This piece joins a sprue picker's forearm to its swinging hand. Sizes are from the wrist's pivot axis, which runs crosswise, and the forearm's middle plane.

- Forearm: tube 30 × 20 mm, 2 mm wall. It ends 23 mm above the pivot, with its centre 2 mm behind it.
- A rotary air actuator of 2.5 N m turns the hand by 90°: 42 mm across, 40 mm long, 14 mm pilot, two M4 threads on 36 mm.
- The hand's lever is 14.8 mm wide, centred 25.5 mm to one side. As it swings, it reaches 24 mm ahead of the pivot and 10 mm above it. It is pinned to a 12 mm shaft in two flanged bushes, 14 mm outside and 9 mm long with their 1 mm flanges. It carries the hand's plate, which starts 24 mm below the pivot and 27 mm ahead of it, and swings back under the housing.
- The lever has two flat faces 5 mm from the pivot. Both ends of the swing must be adjustable and must spare the actuator.
- If the hand is caught, 295 N pulls forward 89 mm below the pivot and 45 mm from the middle plane, on the lever's side.
- Nothing may stand 29 mm or more behind the pivot, where the upper arm passes.
- 150 a year.

The pull gives 295 N × 89 mm = 26 N m about the pivot, ten times what such a small actuator can hold. So the lever rests on stops: two M8 screws through the fork's 12 mm roof, 17 mm either side of the pivot. The pull presses on one of them with 1.5 kN, and each sets one end of the swing.

The housing is one block of 6061-T6 aluminium, milled, 57 × 82 × 46 mm without its tongue. It reaches 26 mm behind the pivot.

The lever runs in a 17 mm fork, open below and to the rear so that the hand can swing back. One 14 mm bore takes the actuator's pilot and both bushes, which keeps them in line. The actuator hangs on a 14 mm wall; round its body only 1.85 mm is left above and below.

A tongue 25 mm long stands in the tube, held by two M4 screws. Its root lies mostly over the actuator's bore, so only the 9.8 mm of its width that stand on the 14 mm wall are counted: there the pull gives 33 N m / 397 mm³ = 83 MPa. It also twists this section with 295 N × 37 mm = 11 N m, which adds 31 MPa of shear. Together that makes about 100 MPa, and the aluminium yields at 276 MPa.

CAD program (CadQuery, mm):

```python
"""Wrist housing. The pivot axis lies at x = 72, z = -243, along y; x points forward and z up. The forearm's middle plane is y = 0, and the lever is on its +y side."""

import math
import cadquery as cq

TUBE_X = 60
TUBE_W = 30
TUBE_T = 20
TUBE_WALL = 2
TUBE_Z = (-220, 262)
BLOCK_X, BLOCK_Y, BLOCK_Z, TONGUE_L = (46, 103), (-37, 45), -266, 25
UNDER_AT, UNDER_D, UNDER_SPAN = (76.5, -30), 10, 30  # holes in the housing's underside
PIVOT_X = 72
PIVOT_Z = -243
WRIST_PIN = (4, 20)
VANE_D = 42
VANE_L = 40
VANE_PILOT = 14
VANE_PCD = 36
VANE_Y = BLOCK_Y[0] + VANE_L
FORK_Y = (17, 34)
FORK_FRONT = 27
LEVER_R = 10
FORK_MID = sum(FORK_Y) / 2
WRIST_STOP_R = 17
WRIST_STOP_M = 8
M4, M4_PITCH, M4_CORE, M4_CLEAR, M4_BORE = 4, 0.7, 3.3, 4.5, 8
DRILL_POINT = 140
LEAD_IN = 0.5
FORK_TOP = PIVOT_Z + LEVER_R + 1


def point_of(d, angle=DRILL_POINT):
    return d / 2 / math.tan(math.radians(angle / 2))


def tap_tool(spot, m, core, pitch, depth):
    """A blind tapped hole, drilled three pitches deeper."""
    deep = depth + 3 * pitch
    return (
        cq.Workplane("XZ", origin=spot)
        .polyline([(0, 0), (m / 2, 0), (m / 2, depth), (core / 2, depth), (core / 2, deep), (0, deep + point_of(core))])
        .close()
        .revolve(360, (0, 0, 0), (0, 1, 0))
    )


top, near = TUBE_Z[0], (PIVOT_X, BLOCK_Y[0], PIVOT_Z)

housing = cq.Workplane(origin=(BLOCK_X[0], BLOCK_Y[0], BLOCK_Z)).box(
    BLOCK_X[1] - BLOCK_X[0], BLOCK_Y[1] - BLOCK_Y[0], top - BLOCK_Z, centered=False
)

# the tongue that stands in the tube
tongue = (
    cq.Workplane(origin=(TUBE_X + TUBE_T / 2 - 0.2, 0, top))
    .rect(TUBE_T - 2 * TUBE_WALL - 0.4, TUBE_W - 2 * TUBE_WALL - 0.4)
    .extrude(TONGUE_L)
    .edges("|Z")
    .fillet(1.5)
)
housing = housing.union(tongue)

# the lever's fork, open to the rear
fork = (
    cq.Workplane(origin=(PIVOT_X - 2 * FORK_FRONT, FORK_MID, BLOCK_Z))
    .box(3 * FORK_FRONT, FORK_Y[1] - FORK_Y[0], FORK_TOP - BLOCK_Z, centered=(False, True, False))
    .edges("|Z")
    .fillet(5.5)
)
housing = housing.cut(fork)

# the actuator's seat with its lead-in
housing = housing.cut(cq.Workplane("ZX", origin=near).circle((VANE_D + 0.3) / 2).extrude(VANE_L))
housing = housing.faces("<Y").edges("%CIRCLE").chamfer(LEAD_IN)

# one bore for the actuator's pilot and both bushes
housing = housing.cut(cq.Workplane("ZX", origin=near).circle(VANE_PILOT / 2).extrude(BLOCK_Y[1] - BLOCK_Y[0]))

# the actuator's screws, heads let in; they go in through the far cheek
vane_spots = [(0, -VANE_PCD / 2), (0, VANE_PCD / 2)]
housing = (
    housing.copyWorkplane(cq.Workplane("ZX", origin=(PIVOT_X, FORK_Y[0], PIVOT_Z)))
    .pushPoints(vane_spots)
    .cboreHole(M4_CLEAR, M4_BORE, M4 + 0.5, FORK_Y[0] - VANE_Y)
    .pushPoints(vane_spots)
    .circle(M4_BORE / 2)
    .cutBlind(BLOCK_Y[1] - FORK_Y[0])
)

# the wrist stops, and the way to the lever's pin
housing = (
    housing.copyWorkplane(cq.Workplane("XY", origin=(PIVOT_X, FORK_MID, top)))
    .pushPoints([(WRIST_STOP_R, 0), (-WRIST_STOP_R, 0)])
    .hole(WRIST_STOP_M, top - FORK_TOP)
    .pushPoints([(0, 0)])
    .hole(WRIST_PIN[0] + 1.5, top - FORK_TOP)
)

# the underside: a middle hole and M4 on both sides, for hose clips
under = cq.Workplane("XY", origin=(*UNDER_AT, BLOCK_Z))
housing = (
    housing.cut(under.circle(UNDER_D / 2).extrude(LEVER_R))
    .cut(under.center(-UNDER_SPAN / 2, 0).circle(M4 / 2).extrude(LEVER_R))
    .cut(tap_tool((UNDER_AT[0] + UNDER_SPAN / 2, UNDER_AT[1], BLOCK_Z), M4, M4_CORE, M4_PITCH, 6))
)

# the tongue's screws
housing = housing.cut(
    cq.Workplane("YZ", origin=(TUBE_X + TUBE_WALL, 0, top))
    .pushPoints([(0, z) for z in (7, 19)])
    .circle(M4 / 2)
    .extrude(TUBE_T)
)

result = housing
```
